Each driving wheel of a small indoor robot sits on its own axle, and this gear turns that axle. Stations are measured outward from the robot's centre plane.

1. Axle: 4 mm, with a flat 1.2 mm from its centre, from 9.5 to 16 mm. The gear goes on from the inner end.
2. Driving pinion: brass, 11 teeth, module 1, 20 degrees, profile shift +0.3, teeth from 9.5 to 14.5 mm, 14.3 mm from the axle's centre.
3. The axle must turn 11/17 as fast as the pinion.
4. The rim runs in a slot of the floor from 9.2 to 14.8 mm. A bearing's seat begins at 16.4 mm.
5. Torque on the axle: 0.14 N m lasting, 0.31 N m at a stall, both ways, at up to 75 rpm.
6. Dry, indoors, no greasing by the user.
7. 2,000 a year.

Ratio and centre distance give 17 teeth of module 1 without shift. I mould the gear in acetal, which runs dry against brass.

The teeth are 4.5 mm wide, from 10 to 14.5 mm, so they stay within the pinion's width and clear of the slot. At a stall each carries 0.31/0.0085 = 36 N, or about 27 MPa at its root.

The bore is the harder place. Its flat takes the torque on a half width of 1.6 mm, so I lengthen the hub to 6 mm, which ends 0.4 mm short of the bearing's seat. The bore's lead-in leaves 5.6 mm of flat, whose edge still sees about 65 MPa at a stall, close to acetal's yield. The bore is therefore 0.08 mm tight, and the press fit shares the load. In normal running the pressure is under half of that.

Between rim and hub a 2 mm web keeps the sections near 1.5 to 2 mm, so that the gear shrinks evenly and stays round.

The part in build123d (millimetres):

```python
"""Wheel gear, along its axle: z = 0 is its inner face, 10 mm from the robot's centre plane, and +z runs outward."""

import math
from functools import cache
from build123d import *

DRAFT = 0.75
MODULE = 1
PRESSURE_ANGLE = 20
BACKLASH = 0.09
FACE = 5
WHEEL_TEETH = 17
GEAR_X = 10
GEAR_END = 16
AXLE_D = 4
AXLE_FLAT = 1.2


def boss(points, d, tip, root, plane=Plane.XY, draft=DRAFT):
    """Round bosses or cored pockets: d across at the tip, with draft toward the root."""
    with BuildPart() as bosses:
        with BuildSketch(plane.offset(root)):
            with Locations(*points):
                Circle(d / 2 + abs(tip - root) * math.tan(math.radians(draft)))
        extrude(amount=tip - root, taper=draft)
    return bosses.part


def polar(r, degrees):
    return r * math.cos(math.radians(degrees)), r * math.sin(math.radians(degrees))


def gear_outline(teeth, shift=0, first=0):
    """An involute gear with the middle of a tooth at the angle first."""
    pitch, alpha = MODULE * teeth / 2, math.radians(PRESSURE_ANGLE)
    base, tip, root = pitch * math.cos(alpha), pitch + MODULE * (1 + shift), pitch - MODULE * (1.25 - shift)
    involute = lambda a: math.tan(a) - a
    thick = MODULE * (math.pi / 2 + 2 * shift * math.tan(alpha)) - BACKLASH
    half = lambda r: math.degrees(thick / (2 * pitch) + involute(alpha) - involute(math.acos(min(base / r, 1))))
    low = max(base, root)
    radii, step = (low, (low + tip) / 2, tip), 360 / teeth
    with BuildSketch() as gear:
        with BuildLine():
            for k in range(teeth):
                at = first + k * step
                for side in (-1, 1):
                    ThreePointArc(*(polar(r, at + side * half(r)) for r in radii))
                    if low > root:
                        Line(polar(root, at + side * half(low)), polar(low, at + side * half(low)))
                Line(polar(tip, at - half(tip)), polar(tip, at + half(tip)))
                Line(polar(root, at + half(low)), polar(root, at + step - half(low)))
        make_face()
    return gear.sketch


def flatted(d, flat):
    """A shaft's section with its flat toward +x."""
    with BuildSketch() as section:
        Circle(d / 2)
        with Locations((flat + d / 2, 0)):
            Rectangle(d, d, mode=Mode.SUBTRACT)
    return section.sketch


@cache
def make_wheel_gear():
    face, length = FACE - 0.5, GEAR_END - GEAR_X
    with BuildPart() as gear:
        extrude(gear_outline(WHEEL_TEETH), amount=face, dir=(0, 0, 1))
        add(boss([(0, 0)], 11.4, 2, face + 1), mode=Mode.SUBTRACT)
        add(boss([(0, 0)], 7, length, 1))
        extrude(flatted(AXLE_D - 0.08, AXLE_FLAT - 0.04), amount=length, mode=Mode.SUBTRACT)
        add(boss([(0, 0)], AXLE_D, length - 0.4, length + 0.1, draft=40), mode=Mode.SUBTRACT)
    return gear.part


result = make_wheel_gear()
```
